- Front half of a small robot's head, joined for good to a rear half. 400 a year.
- Datum: the neck axis and the face of the neck servo's disc; heights from that face.
- Seam: 2 mm behind the axis, about 41 mm wide at the crown and 34 at the jaw, from height 2.5 to 52. The rear half has a 2 mm wall with a rebate inside, 1 mm wide and 1.6 deep.
- The neck servo stands inside: 20 mm wide, nose 10 mm forward, upper face at height 44.5, with a 6 mm pivot 4 mm high on it. The head must pass over its 20 mm disc and two leads.
- Eye board: 30 x 11 x 1.6 mm, with 2.2 mm holes 12 mm apart and two 3 mm lamps 25.4 mm apart. The lamps must show.
- Falls and knocks on the head.

White ABS, moulded with the parting at the seam, needs no paint and cements well. Walls are 2 mm with 1° of draft.

A lip 1.5 mm long and just under 1 mm thick enters the rear half's rebate, so the halves line up while the cement sets.

The lamps stand in 3.2 mm holes at height 29.5, where they show directly. Two bosses behind the face have 1.6 mm pilot holes for thread-forming screws, which hold the board ahead of the servo's nose.

Knocks should not end on the cemented joint alone. Two ribs under the crown straddle the servo's pivot, with 0.3 mm of play beside it and 0.3 mm over the servo's back, which their draft narrows to 0.2 mm at its nose. A blow from above goes into the servo's case. So does one from the side, through a web from each rib's lower edge out to the cheek, which pushes on the pivot in line. Without it the pivot would meet a 0.9 mm rib 1.8 mm below the crown, and with some 6 mm of its length at work, in ABS of 45 MPa, the rib would yield at about 20 N, little more than the weight of the 1.84 kg robot. The web is 0.9 mm thick too and spans 14 mm. Held at both ends, with a modulus of 2 GPa, the same 6 mm of it buckle at about 145 N, eight times that weight. It runs forward to the face, so the core draws out of the pocket above it at the seam.

The neck opening is 29 mm wide at the seam and runs to 13.5 mm ahead of the axis. Its sides lean 3°, so core and cavity shut on each other there and the mould needs no slide.

The part in build123d (millimetres):

```python
"""Face shell, drawn with y up from the disc's face and z forward from the neck axis; sizes named _Y count to the rear.
Two ribs under the crown straddle the neck servo's pivot, just over its back, and take a knock from above; webs from them out to the cheeks take one from the side."""

from functools import cache
from build123d import *

M2_PILOT = 1.6
PILOT_BOSS_D = 4.4
DECK = 19
PIVOT_D = 6
FORK = 25.5  # from the servo's middle to the face of its disc
WALL, DRAFT = 2, 1
HEAD_CROWN, HEAD_EDGE, HEAD_JAW, HEAD_CHIN = 52, (20.7, 49.3), (16.8, 8), 2.5
HEAD_FACE_Y, HEAD_SEAM_Y, HEAD_FACE_R, HEAD_BROW, HEAD_CORNER_R, HEAD_JAW_R, HEAD_EDGE_R = -25, 2, 45, (41, 4), 4, 6, 3
NECK_WINDOW, HEAD_LIP = (29, -13.5), 1.5
SHUT_OFF = 3  # the lean of an opening's sides, along which core and cavity shut on each other
HEAD_RIB = 0.9  # the webs are as thick
HEAD_RIB_PLAY = 0.3
EYE_X, EYE_H, EYE_D = 12.7, 29.5, 3  # the lamps stand in holes, not behind a translucent wall
EYE_BOARD_Y = -18.2
EYE_SCREW_X = 6


def pair(x, y):
    return [(x, y), (-x, y)]


def outline(corners):
    """A face through corners (x, y) or (x, y, radius)."""
    if sum(a[0] * b[1] - a[1] * b[0] for a, b in zip(corners, corners[1:] + corners[:1])) < 0:
        corners = corners[::-1]
    face = Face(Wire.make_polygon([c[:2] for c in corners]))
    for x, y, *radius in corners:
        if radius:
            face = face.fillet_2d(radius[0], [face.vertices().sort_by_distance((x, y, 0))[0]])
    return face


def post(d, z0, z1, places=((0, 0),), mode=Mode.ADD):
    """Upright cylinders on the open part."""
    with Locations(*[(x, y, (z0 + z1) / 2) for x, y in places]):
        Cylinder(d / 2, abs(z1 - z0), mode=mode)


def bore(d, z0, z1, places=((0, 0),)):
    post(d, z0, z1, places, Mode.SUBTRACT)


def head_outline(wall):
    """The head at its seam: an arched crown, tapering cheeks and a pointed chin."""
    left = lambda p: (-p[0], p[1])
    cheeks = Wire.make_polygon([left(HEAD_EDGE), left(HEAD_JAW), (0, HEAD_CHIN), HEAD_JAW, HEAD_EDGE], close=False)
    face = Face(Wire([*cheeks.edges(), Edge.make_three_point_arc(HEAD_EDGE, (0, HEAD_CROWN), left(HEAD_EDGE))]))
    face = face.fillet_2d(HEAD_CORNER_R, face.vertices().group_by(Axis.Y)[-1])
    face = face.fillet_2d(HEAD_JAW_R, [v for v in face.vertices() if v.Y < HEAD_JAW[1] + 1])
    return Face(face.outer_wire().offset_2d(-wall)) if wall else face


@cache
def face_body(wall):
    front, axis, (brow, fall) = -HEAD_FACE_Y - wall, -HEAD_FACE_Y - HEAD_FACE_R, HEAD_BROW
    brow_r = ((HEAD_CROWN - brow) ** 2 + fall ** 2) / (2 * fall) - wall
    with BuildPart() as part:
        extrude(Pos(0, 0, -HEAD_SEAM_Y) * head_outline(wall), HEAD_SEAM_Y + front + 1, dir=(0, 0, 1), taper=DRAFT)
        with BuildSketch(Plane.YZ):
            add(outline([(-5, axis), (brow + brow_r, axis), (brow + brow_r, front, brow_r), (-5, front)]))
        revolve(axis=Axis((0, 0, axis), (0, 1, 0)), mode=Mode.INTERSECT)
        sides = part.faces().filter_by(lambda f: f.bounding_box().min.Z < 0)
        fillet([e for e in sides.edges() if e.bounding_box().min.Z > 0], HEAD_EDGE_R - wall)
    return part.part


def neck_window(seam, end):
    """The opening under the head, from the seam to z = end."""
    with BuildPart() as part:
        with BuildSketch(Plane.XY.offset(seam - HEAD_LIP - 0.5)):
            Rectangle(NECK_WINDOW[0], 2 * (HEAD_JAW[1] + 5))
        extrude(amount=end - seam + HEAD_LIP + 0.5, taper=SHUT_OFF)
    return part.part


seam, board = -HEAD_SEAM_Y, -EYE_BOARD_Y
with BuildPart() as shell:
    add(face_body(0))
    add(face_body(WALL), mode=Mode.SUBTRACT)
    with BuildSketch(Plane.XY.offset(seam)):
        add(head_outline(WALL / 2 + 0.05))
        add(head_outline(WALL), mode=Mode.SUBTRACT)
    extrude(amount=-HEAD_LIP)
    add(neck_window(seam, -NECK_WINDOW[1]), mode=Mode.SUBTRACT)
    with BuildPart(mode=Mode.PRIVATE) as ribs:
        inner, low = PIVOT_D / 2 + HEAD_RIB_PLAY, FORK + DECK + HEAD_RIB_PLAY
        rib_and_web = [(inner, low), (HEAD_EDGE[0], low), (HEAD_EDGE[0], low + HEAD_RIB),
                       (inner + HEAD_RIB, low + HEAD_RIB), (inner + HEAD_RIB, low + 8), (inner, low + 8)]
        with BuildSketch(Plane.XY.offset(seam)):
            for s in (1, -1):
                add(outline([(s * x, y) for x, y in rib_and_web]))
        extrude(amount=HEAD_SEAM_Y - HEAD_FACE_Y, taper=-DRAFT / 2)
        add(face_body(WALL / 2), mode=Mode.INTERSECT)
    add(ribs.part)
    with BuildSketch(Plane.XY.offset(board)), Locations(*pair(EYE_SCREW_X, EYE_H)):
        Circle(PILOT_BOSS_D / 2)
    extrude(amount=5.5, taper=-DRAFT)
    bore(M2_PILOT, board, board + 5, pair(EYE_SCREW_X, EYE_H))
    bore(EYE_D + 0.2, board, -HEAD_FACE_Y, pair(EYE_X, EYE_H))

result = shell.part
```
